An indoor toy robot needs the front half of its body shell, 100,000 a year; with x from the mid-plane, y backwards and z up from the floor, the rear half meets it at y −5 and has screw wells at x ±29.3, z 93 and x ±12.5, z 130.5. It carries a circuit board in plane y −16 (holes at x ±19.5, z 92.5 and x 0, z 122.5), a chest lens fitted from behind to plane y −21 (holes at x ±9, z 100.3; corners within x ±28, z 104.4 to 127.4), half of each 7 mm shoulder stub at z 122, and half of each hip plate (from y −13.5, where it spans z 66.1 to 79.9, to the seam, where it spans z 65.3 to 80.7, at x ±24.5). The 125 g head has a 1.6 mm floor at z 136.6 with an opening x ±10.1 (±10.9 at the head's seam, y 2), y −12.1 to 9.1; it is closed round this piece, leads included, before the rear half goes on.

The head has to be held before the back exists, so I put the whole neck on this half: a front wall and two sides that reach back to y 9, open behind so that leads can be laid in. It fills the head's opening with 0.1 mm to spare in front and behind and up to 1 mm at the sides, and a lip 3 mm wide sits 0.3 mm above the head's floor.

It is moulded in ABS with 1.6 mm walls and opens along y, so every post points backwards. Four 5 mm posts take the rear half's screws. Each ends in a 4.4 mm spigot that stands 1 mm past the seam and lines the halves up. More posts end at y −16 and y −21 for board and lens. The lens window tapers 0.6° toward the front, so the lens goes in from behind. Shoulder and hip openings are cut at the seam, where each half forms one side. The groin panel's lower edge slopes, which avoids a feather edge in the mould.

CAD program (build123d, mm):

```python
"""Torso front."""

import math
from bisect import bisect
from functools import cache
from itertools import accumulate
from build123d import *

WALL = 1.6
SHELL = 1.3
DRAFT, SHUT = 1.0, 3.5  # walls; edges of openings along which core and cavity close on each other
ROOT = 0.7
FLARE = 0.8  # an opening that a seam divides is so much wider there, so that its edges lean like those
PLAY = 0.1  # round trapped pieces, a side
RELIEF, SUNK = 0.7, 0.6  # raised panels; sunk ones
PILOT = 1.8
POST = 5.0
SPIGOT = 4.4
NEST = 1.0
TORSO = [(55.4, -3, 3, -7.6, -2, 2.1), (57.3, -13.5, 13.5, -15.5, 8, 2.3), (61.3, -22.5, 22.5, -22, 15, 2.4), (67, -28.5, 28.5, -26.5, 19, 2.5), (75, -32.8, 32.8, -29.5, 21.5, (3, 2.6)), (86, -35.3, 35.3, -31.2, 23, (3.2, 2.7)),
         (98, -35.2, 35.2, -31.5, 23, (3.2, 2.9)), (110, -34.5, 34.5, -31, 22.5, (3.2, 3.1)), (120, -33.4, 33.4, -29, 21.5, (3.2, 3.2)), (128, -31.8, 31.8, -25.6, 20, (3.2, 3.1)), (134, -29, 29, -21, 17.5, 3), (139, -24.5, 24.5, -16, 13.5, 3)]
CHIN_Z = 136.6
TORSO_Y, TORSO_TOP = -5, 136.4
TORSO_SCREWS = [(s * x, TORSO_Y, z) for x, z in ((29.3, 93), (12.5, 130.5)) for s in (1, -1)]
NECK_X, NECK_FRONT, NECK_BACK, NECK_LIP = 10, -12, 9, 3  # all of the neck is on the front half, and open behind
NECK_HOOK, NECK_WAY = 1.5, 2  # its sides hook under the rear half's top; the head's leads pass in front of this y
PELVIS_X, BELT_Z, FLANK_X = 24.5, 86, 31
CHEST = [(7.5, 118.6, 2.5), (9.3, 124.9, 1.5), (21, 127.4, 4), (28, 115.8, 3), (22, 104.4, 5)]  # half of the window, (x, z)
CHEST_BACK = -21
CHEST_SCREWS = [(s * 9, CHEST_BACK, 100.3) for s in (1, -1)]
WAIST = [(12.7, 102), (16.4, 97.7), (40, 101.5), (40, 96.5), (15.5, 92.3), (10, 97.8)]  # half of the groove over the belt
WAIST_RIB = [(18, 96.2), (41, 100.1), (41, 98.4), (18, 94.5)]
BOARD_Y = -16
BOARD_SCREWS = [(19.5, BOARD_Y, 92.5), (-19.5, BOARD_Y, 92.5), (0, BOARD_Y, 122.5)]
SHOULDER = (38.8, TORSO_Y, 122)
STUB_D = 7
FRAME = (-13.6, 9.4, 66, 80)  # window in each side of the pelvis: y from, to, z from, to
X, Y, Z = Vector(1, 0, 0), Vector(0, 1, 0), Vector(0, 0, 1)


def section(z, row, seam, across, side):
    """One outline of a skin at height z. Its two halves meet at the seam, and lean in from there by the draft; across: the axis along which its moulds open."""
    x0, x1, y0, y1, n_high, n_low, slope = row
    (u0, u1), (w0, w1) = ((x0, x1), (y0, y1)) if across == "y" else ((y0, y1), (x0, x1))
    at = lambda u, w: Vector(u, w, z) if across == "y" else Vector(w, u, z)
    middle, half, edges = (u0 + u1) / 2, (u1 - u0) / 2, []
    for high, power in ((w1 - seam, n_high), (w0 - seam, n_low)):
        lean = min(slope * abs(high), 0.6 * half)
        turns = [k * math.pi / 400 for k in range(401)]
        rise = [abs(math.sin(t)) ** (2 / power) if 0 < k < 400 else 0 for k, t in enumerate(turns)]
        fine = [at(middle + (half - lean * r) * math.copysign(abs(math.cos(t)) ** (2 / power), math.cos(t)), seam + high * r) for t, r in zip(turns, rise)]
        bend = [0, *((b - a).get_angle(c - b) / 180 for a, b, c in zip(fine, fine[1:], fine[2:]))]
        run = [0, *accumulate((b - a).length + 0.5 * half * turn for a, b, turn in zip(fine, fine[1:], bend))]
        spots = [(bisect(run, s := run[-1] * k / 14) - 1, s) for k in range(1, 14)]
        points = [fine[0], *(fine[i] + (fine[i + 1] - fine[i]) * ((s - run[i]) / (run[i + 1] - run[i])) for i, s in spots), fine[-1]]
        ways = [(at(-lean, way * high) - at(0, 0)).normalized() * (points[1] - points[0]).length for way in (1, -1)]
        edges.append(Edge.make_spline(points, ways, parameters=list(range(15)), scale=False))
    return Wire([edges[side < 0], Edge.make_line(at(u0, seam), at(u1, seam))] if side else edges)


def even(rows, count):
    """Rows at even steps, on a smooth curve through the given ones, each with the rates at which its sizes change."""
    flat = [(*r[:5], *(r[5] if isinstance(r[5], tuple) else (r[5], r[5]))) for r in rows]
    steps = [math.hypot(b[0] - a[0], sum(abs(v - u) for u, v in zip(a[1:5], b[1:5])) / 4) for a, b in zip(flat, flat[1:])]
    rates = [[(v - u) / h for u, v in zip(a, b)] for a, b, h in zip(flat, flat[1:], steps)]
    slopes = [[(p * k + q * h) / (h + k) for p, q in zip(a, b)] for a, b, h, k in zip(rates, rates[1:], steps, steps[1:])]
    slopes = [[1.25 * r - 0.25 * s for r, s in zip(rates[0], slopes[0])], *slopes, [1.25 * r - 0.25 * s for r, s in zip(rates[-1], slopes[-1])]]
    for i in range(count):
        s, k = i * sum(steps) / (count - 1), 0
        while k < len(steps) - 1 and s > steps[k]:
            s, k = s - steps[k], k + 1
        t, h, ends = s / steps[k], steps[k], list(zip(flat[k], flat[k + 1], slopes[k], slopes[k + 1]))
        yield ([(1 + 2 * t) * (1 - t) ** 2 * a + t * (1 - t) ** 2 * h * p + t * t * (3 - 2 * t) * b + t * t * (t - 1) * h * q for a, b, p, q in ends],
               [6 * t * (t - 1) * (a - b) / h + (1 - t) * (1 - 3 * t) * p + t * (3 * t - 2) * q for a, b, p, q in ends])


def skin(rows, seam, across, grow=0.0, side=0):
    """A smooth solid through the rows, larger all round by grow. side: 1 or -1 gives only what lies on that side of the seam."""
    outlines, seam = [], seam - 0.3 * side * (grow < 0)  # a room reaches past the seam
    for row, rate in even(rows, len(rows) + 4):
        flare = [way * r / rate[0] for way, r in zip((-1, 1, -1, 1), rate[1:5])]
        lift = -grow * math.sin(math.atan(sum(flare) / 4))
        sizes = [v + way * (grow * math.hypot(1, f) + f * lift) for v, way, f in zip(row[1:5], (-1, 1, -1, 1), flare)]
        slope = math.tan(math.radians(1.5 * DRAFT)) * min(math.hypot(1, max(map(abs, flare))), 4)
        outlines.append(section(row[0] + lift, (*sizes, *row[5:], slope), seam, across, side))
    return Solid.make_loft(outlines)


def skin_of(rows, seam, across):
    return cache(lambda grow=0.0, side=0: skin(rows, seam, across, grow, side))


torso_skin = skin_of(TORSO, TORSO_Y, "y")


def spot(axis, at, u, v):
    """Sketches across x are drawn in (y, z), across y in (x, z), across z in (x, y)."""
    return Vector(*{"x": (at, u, v), "y": (u, at, v), "z": (u, v, at)}[axis])


def outline(points, axis, at, inset=0.0):
    """A closed sketch through points (u, v) or (u, v, corner radius), drawn smaller all round by inset."""
    flat = [Vector(*p[:2]) for p in points]
    hand = math.copysign(1, sum(a.cross(b).Z for a, b in zip(flat, flat[1:] + flat[:1])))
    corners, place = [], lambda p: spot(axis, at, p.X, p.Y)
    for before, here, after, given in zip(flat[-1:] + flat, flat, flat[1:] + flat[:1], points):
        a, b = (here - before).normalized(), (after - here).normalized()
        tip, turn = here + Z.cross(a + b) * (hand * inset / (1 + a.dot(b))), math.atan2(a.cross(b).Z, a.dot(b))
        radius = max(given[2] - inset * math.copysign(1, turn * hand), 0.2) if len(given) > 2 and given[2] else 0
        back = radius * math.tan(abs(turn) / 2)
        corners.append([place(p) for p in ((tip - a * back, tip + (b - a).normalized() * (radius / math.cos(turn / 2) - radius), tip + b * back) if radius else (tip,))])
    edges = []
    for corner, following in zip(corners, corners[1:] + corners[:1]):
        edges += [Edge.make_three_point_arc(*corner)] if len(corner) > 1 else []
        edges.append(Edge.make_line(corner[-1], following[0]))
    return Wire(edges)


def pad(points, axis, start, end, draft=DRAFT, inset=0.0):
    """The sketch extruded from start to end; it narrows by the draft, or widens if that is negative."""
    first = outline(points, axis, start, inset)
    if not draft:
        return Solid.extrude(Face(first), spot(axis, end - start, 0, 0))
    return Solid.make_loft([first, outline(points, axis, end, inset + abs(end - start) * math.tan(math.radians(draft)))], ruled=True)


def rect(u0, u1, v0, v1, radius=0):
    return [(u0, v0, radius), (u1, v0, radius), (u1, v1, radius), (u0, v1, radius)]


def whole(half):
    """A symmetric outline from its half at +u."""
    return [*half, *((-p[0], *p[1:]) for p in half[::-1])]


def flipped(points, hand):
    return [(hand * p[0], *p[1:]) for p in points]


def rod(d, start, way, length, draft=0.0):
    """A round feature that starts d across and narrows by the draft."""
    base, end = Plane(Vector(start), z_dir=Vector(way)), d / 2 - length * math.tan(math.radians(draft))
    return Solid.make_cone(d / 2, end, length, base) if draft else Solid.make_cylinder(d / 2, length, base)


def turned(profile, centre=(0, 0, 0), way=Z):
    """A profile of (radius, height[, corner radius]) revolved about way."""
    return Solid.revolve(Face(outline(profile, "y", 0)), 360, Axis.Z).transform_shape(Plane(Vector(centre), z_dir=Vector(way)).reverse_transform)


def cut(*tools):
    add(list(tools), mode=Mode.SUBTRACT)


def hollow(room, *features):
    """Shells the piece: takes the room away, but for the posts and ribs that stand in it."""
    for feature in features:
        room = Compound(room.cut(feature).solids())
    cut(*room.solids())


def depth(room, start, way):
    """How far it is from start to the wall of a room."""
    return max((p - Vector(start)).dot(way) for p, _ in room.find_intersection_points(Axis(Vector(start), way)))


def posts(spots, way, past=NEST):
    """Screw posts that end at spots, or run past a seam; way points toward the screws' heads."""
    return [rod(POST, Vector(p) + way * past, -way, 40, -DRAFT * 0.6) for p in spots]


def spigots(spots, way):
    return [turned([(0, -0.5), (SPIGOT / 2, -0.5), (SPIGOT / 2, NEST - 0.3), (SPIGOT / 2 - 0.3, NEST), (0, NEST)], p, way) for p in spots]


def pilot(start, way, length):
    """The hole in which a tapping screw cuts its thread."""
    return rod(PILOT + 0.08, start, way, length, DRAFT * 0.6)


def pilots(spots, way, room):
    return [pilot(Vector(p) + way * (NEST + 0.1), -way, min(depth(room, p, -way) + NEST - 0.4, 16)) for p in spots]


def torso_trims(side, inset=0.0):
    """Flats cut from the skin: beside the pelvis, at the shoulders and on top."""
    flats = [flipped(p, s) for s in (1, -1) for p in (rect(PELVIS_X, 50, 40, BELT_Z, ROOT), [(FLANK_X, 150), (FLANK_X, 109.6), (36, 102.2), (50, 102.2), (50, 150)])] + [rect(-45, 45, TORSO_TOP, 155)]
    return [pad(p, "y", TORSO_Y - side, TORSO_Y + side * 42, -DRAFT * 0.6, -inset) for p in flats]


NECK_IN, NECK_LOW, NECK_LEDGE, NECK_LIP_Z = NECK_X - WALL, TORSO_TOP - WALL - PLAY - SHELL, TORSO_TOP - WALL - PLAY, CHIN_Z + WALL + 0.3


def neck():
    """The head is closed round it, and its leads are laid in from behind and plugged, before the torso gets its back."""
    top = NECK_LIP_Z + 1.8
    side = [(NECK_IN - NECK_HOOK, NECK_LOW), (NECK_X, NECK_LOW), (NECK_X, NECK_LIP_Z), (NECK_X + NECK_LIP, NECK_LIP_Z), (NECK_X + NECK_LIP, top), (NECK_IN, top), (NECK_IN, NECK_LEDGE), (NECK_IN - NECK_HOOK, NECK_LEDGE)]
    front = [pad(rect(-NECK_X, NECK_X, 135, NECK_LIP_Z + 0.8), "y", TORSO_Y, NECK_FRONT, DRAFT * 0.6), pad(rect(-NECK_X - NECK_LIP, NECK_X + NECK_LIP, NECK_LIP_Z, top), "y", TORSO_Y, NECK_FRONT - NECK_LIP, DRAFT * 0.6)]
    return front, [pad(flipped(side, s), "y", TORSO_Y, NECK_BACK, DRAFT * 0.6) for s in (1, -1)]


def neck_way(side):
    """The leads' way through the top of each half; in the rear one also the slits for the neck's sides."""
    if side < 0:
        return [pad(rect(-NECK_IN, NECK_IN, NECK_LEDGE, NECK_LIP_Z + 3), "y", TORSO_Y, NECK_FRONT + WALL, SHUT)]
    slits = [pad(flipped(rect(NECK_IN - PLAY, NECK_X + PLAY, z0, z1), s), "y", NECK_BACK + PLAY, TORSO_Y - 1, -draft)
             for s in (1, -1) for z0, z1, draft in ((NECK_LOW - PLAY, TORSO_TOP - 0.5, DRAFT * 0.6), (TORSO_TOP - 0.7, TORSO_TOP + 0.5, SHUT))]
    return [pad(rect(-NECK_IN - 1, NECK_IN + 1, NECK_LEDGE - 1, TORSO_TOP + 1), "y", TORSO_Y - 1, NECK_WAY, SHUT), *slits]


def hip_window(play=0.0):
    """(y, z) of the window in each side of the pelvis, which is highest at the seam."""
    y0, y1, z0, z1 = FRAME
    return [(y0, z0 + play), (TORSO_Y, z0 + play - FLARE), (y1, z0 + play), (y1, z1 - play), (TORSO_Y, z1 - play + FLARE), (y0, z1 - play)]


def torso_notches(side):
    """Openings that the seam divides: for the shoulders' stubs and for the hip frame."""
    return [*(rod(STUB_D + 0.15, (s * 27, *SHOULDER[1:]), X * s, 8) for s in (1, -1)), *(pad(hip_window(), "x", s * 21, s * 27, 0) for s in (1, -1))]


def sunk(panel, side):
    """A panel sunk into the torso."""
    return pad(panel, "y", TORSO_Y - side, TORSO_Y + side * 40, -DRAFT * 0.6) - torso_skin(-SUNK, side)


def chest_window():
    return pad(whole(CHEST), "y", CHEST_BACK + 1.5, -36, DRAFT * 0.6, -PLAY)


with BuildPart() as shell:
    add(torso_skin(0, -1))
    add([torso_skin(RELIEF, -1) & pad(flipped([(25.5, 80), (40, 80), (40, 92.5), (25.5, 88.5)], s), "y", TORSO_Y + 1, -45, DRAFT * 0.6) for s in (1, -1)])  # belt
    collar, groin = whole([(11, 140), (8.4, 126.6, 3)]), whole([(11.5, 65.8, 1), (19.2, 55.9)])
    ramp = pad(whole([(24, 70), (24, 64.7), (8, 60.6, 1)]), "y", -17, -29, -30)  # the groin panel's lower edge slopes, so that it leaves no feather edge
    pockets = [flipped([(27, 82.5), (19.5, 82.5, 1), (17.3, 73, 1), (27, 67.5)], s) for s in (1, -1)]
    cut(sunk(whole(WAIST), -1).cut(*(pad(flipped(WAIST_RIB, s), "y", TORSO_Y + 2, -35, DRAFT * 0.6) for s in (1, -1))))
    cut(*(sunk(panel, -1) for panel in (collar, *pockets)), sunk(groin, -1) & ramp)
    cut(*torso_trims(-1))
    front, sides = neck()
    add(front)
    ribs = [pad(flipped(rect(NECK_IN - NECK_HOOK, NECK_X, NECK_LOW, 140), s), "y", TORSO_Y + 1, -30, -DRAFT * 0.6) for s in (1, -1)]  # they carry the neck's sides
    hollow(torso_skin(-WALL, -1), *torso_trims(-1, WALL), *posts(TORSO_SCREWS, Y), *posts(BOARD_SCREWS + CHEST_SCREWS, Y, 0), *ribs)
    hollow(pad(rect(-NECK_IN, NECK_IN, NECK_LEDGE - 0.5, TORSO_TOP), "y", TORSO_Y, NECK_FRONT + WALL, SHUT), *ribs)  # opens the leads' way between the ribs
    cut(*neck_way(-1), *torso_notches(-1))
    add([*spigots(TORSO_SCREWS, Y), *sides])
    cut(*pilots(TORSO_SCREWS + BOARD_SCREWS + CHEST_SCREWS, Y, torso_skin(-WALL)))
    cut(chest_window())

result = shell.part
```
